Inside the hollow foot of a mobile whiteboard there is a 10 mm space between the underside of the crown and a plate below it, and two M10 screws, 20 mm apart, clamp across that space with about 20 kN each. This piece has to fill it so that the crown is not pulled down and the screws stay tight. From the midpoint between the screws, the crown's underside is flat from −20 to +22 mm along the line of the screws, with curved corners beyond; 4,000 are needed a year.

The job is pure compression, so a solid block is enough. I saw it from stock S235 flat bar, 30 x 10 mm, whose thickness already matches the space, and drill it in a jig.

A length of 38 mm keeps it on the flat, just short of the corner radii on the tighter side. A longer block would ride up on the curve and leave a gap under load. Two 11 mm holes, 20 mm apart, clear the screws.

The bearing area left is 38 x 30 less the two holes, about 950 mm². With both screws tight, the pressure is 40,000 / 950 = 42 MPa, far below the 235 MPa yield, so the stack does not settle. Tacks on its long sides hold it in place until the screws do.

The model, in CadQuery:

```python
"""Root spacer. Fills the screws' stack between crown and root plate."""

import cadquery as cq

SCREW_HOLE = 11
SCREW_PITCH = 20
SPACER_L, SPACER_W, SPACER_T = 38, 30, 10
SIDES = (-1, 1)
SCREW_XS = [s * SCREW_PITCH / 2 for s in SIDES]

spacer = (
    cq.Workplane("XY")
    .rect(SPACER_L, SPACER_W)
    .pushPoints([(x, 0) for x in SCREW_XS])
    .circle(SCREW_HOLE / 2)
    .extrude(SPACER_T)
)

result = spacer
```
